On a folding drone arm, a threaded sleeve locks the hinge. Something must stop the sleeve from unscrewing in flight. Distances run outward along the arm from the hinge's faces.

- The sleeve's outer end stands at 35 mm when locked. Its bore there is 45.3 mm, and its outside 57 mm.
- It must pass over the part by itself when closing, and run 43 mm back over it when released.
- The seat is a flat groove in the arm, 9.4 mm wide, its floor 19.5 mm from the arm's axis, from 31 to 70 mm. An M3 thread lies at 65 mm, for a button-head screw whose head is 1.65 mm high.
- A 41.3 mm tube begins at 70 mm.
- Released by a thumb, with less than 25 N.
- Wet, dusty, exposed to chemicals; vibration from the rotor.
- 2,000 a year.

The sleeve has to push the catch down on its way in and find it standing behind it afterwards. A leaf spring does that in one piece. It is laser-cut from 0.5 mm stainless 301 strip and bent once.

The 9 mm width fits the groove. A 9 mm foot with a 3.2 mm hole sits over the thread and ends 1 mm short of the tube. From the bend, at 60 mm, the leaf rises at 10° toward the hinge and ends 0.5 mm behind the locked sleeve. Its top edge stands about 1.7 mm above the bore's edge, so the sleeve can back off by that gap and no further. The catch keeps it from unscrewing, but does not keep it tight.

Pressing it down by 6° moves the tip 2.6 mm and clears the bore. A thumb cannot press on the tip itself, as the sleeve's rim stands 4 mm higher beside it. With the thumb's middle 8 mm further out, the 25 mm leaf takes about 17 N, and the steel bends to roughly 770 MPa, which calls for hard-rolled spring strip. In 0.61 mm strip the same travel would take about 31 N, which misses the 25 N, and 940 MPa.

On its way down the tip also swings about 0.24 mm toward the sleeve before its corners are under the bore. That would use up a gap of 0.2 mm. A leaf that is slightly long could then stay caught under the bore when the sleeve is home, and not lock it; or, once up, it would jam and could not be released. The gap of 0.5 mm leaves about 0.25 mm for tolerances. A sleeve that has backed off against the leaf must be screwed home again before the leaf can be pressed down.

CAD program (CadQuery, mm):

```python
"""Lock catch. A leaf in the arm's groove. x runs outward along the arm from its bend, which lies 60 mm from the hinge's faces, and z up from the groove's floor. The sleeve rides over it on the way in, and cannot run back until it is pressed down."""

from math import cos, radians, sin, tan
import cadquery as cq

SPIGOT = 25
KNUCKLE_END = 70
SLEEVE_LENGTH = 57
SLEEVE_MOUTH = 3 - SPIGOT
CATCH_T = 0.5  # thicker strip is too stiff for a thumb
CATCH_W = 9
CATCH_ANGLE = 10
CATCH_BEND = 2.5
CATCH_TIP = SLEEVE_MOUTH + SLEEVE_LENGTH + 0.5  # the tip swings 0.24 toward the sleeve as it is pressed down
CATCH_ROOT = 60
CATCH_SCREW = 65


def polar(r, angle):
    return r * cos(radians(angle)), r * sin(radians(angle))


CATCH_FOOT, CATCH_LEAF = KNUCKLE_END - 1 - CATCH_ROOT, (CATCH_ROOT - CATCH_TIP) / cos(radians(CATCH_ANGLE))

t, tip = CATCH_T, cq.Vector(*polar(CATCH_LEAF, 180 - CATCH_ANGLE))
face = tip + cq.Vector(*polar(t, 90 - CATCH_ANGLE))
inner = t * tan(radians(CATCH_ANGLE / 2))
side = [(CATCH_FOOT, 0), (0, 0), (tip.x, tip.y), (face.x, face.y), (inner, t), (CATCH_FOOT, t)]

leaf = (
    cq.Workplane("XZ")
    .polyline(side)
    .close()
    .extrude(CATCH_W / 2, both=True)
    .edges(cq.selectors.NearestToPointSelector((0, 0, 0)))
    .fillet(CATCH_BEND + t)
    .edges(cq.selectors.NearestToPointSelector((inner, 0, t)))
    .fillet(CATCH_BEND)
)
screw_hole = cq.Workplane("XY").center(CATCH_SCREW - CATCH_ROOT, 0).circle(3.2 / 2).extrude(t)

result = leaf.cut(screw_hole)
```
